A large 3D printer rolls on a trolley of 20 mm T-slot bar, and this part joins a swivel castor to each of its corners. Take the corner's outer edges as x = 0 and y = 0: a leg 20 mm square ends there, and two beams 20 mm wide run from it along x and y, all flush underneath, with slots 6.1 mm deep for M5 nuts on their centre lines. The castor has an M10 stem 12 mm long, which stands centred under the leg, a head 48 mm across, and a wheel that trails by 32 mm; it carries 430 N when the machine rocks on two corners, and 20 parts are needed a year.

The stem decides the thickness. A 12.7 mm plate of 6061-T6 takes all 12 mm of M10 thread, and keeps the tip 0.7 mm off the leg. The leg stands directly on the plate, so the weight does not hang on screws.

Two arms reach 60 mm along the beams, joined by a bevel. Each has 5.5 mm holes at 40 and 53 mm from the corner. The nearer screw is 30 mm from the stem, so its 9.5 mm head clears the castor's head by 1.2 mm. M5 x 18 screws reach 5.3 mm into the slots.

The trail bends the plate with 430 x 32 = 13,800 N mm. The castor swivels, so the narrowest section through the stem's hole counts: square to the corner's diagonal, 28.3 - 10 = 18.3 mm of width remains. Even if that took the whole moment, the stress would be 13,800 / (18.3 x 12.7² / 6) = 28 MPa, a tenth of the alloy's yield strength.

The plate is laser-cut, drilled and tapped, then anodised. It is symmetrical about its diagonal, so one shape fits all four corners.

The part in CadQuery (millimetres):

```python
"""Castor shoe. Lies under a leg and its two beams, and takes the castor's M10 stem.."""

import cadquery as cq

SHOE_T = 12.7
CLEAR = {3: 3.4, 4: 4.5, 5: 5.5}
GRID = 20
HALF = GRID / 2
STEM_D = 10
GUSSET = 3 * GRID
SHOE_HOLES = [(40, 10), (53, 10), (10, 40), (10, 53)]
GUSSET_OUTLINE = [(0, 0), (GUSSET, 0), (GUSSET, GRID), (GRID, GUSSET), (0, GUSSET)]

radius = 3

plate = (
    cq.Workplane("XY")
    .polyline(GUSSET_OUTLINE)
    .close()
    .extrude(SHOE_T)
    .edges("|Z")
    .fillet(radius)
    .faces(">Z")
    .workplane(origin=(0, 0, 0))
    .pushPoints(SHOE_HOLES)
    .hole(CLEAR[5])
    .pushPoints([(HALF, HALF)])
    .hole(STEM_D)
)

result = plate
```
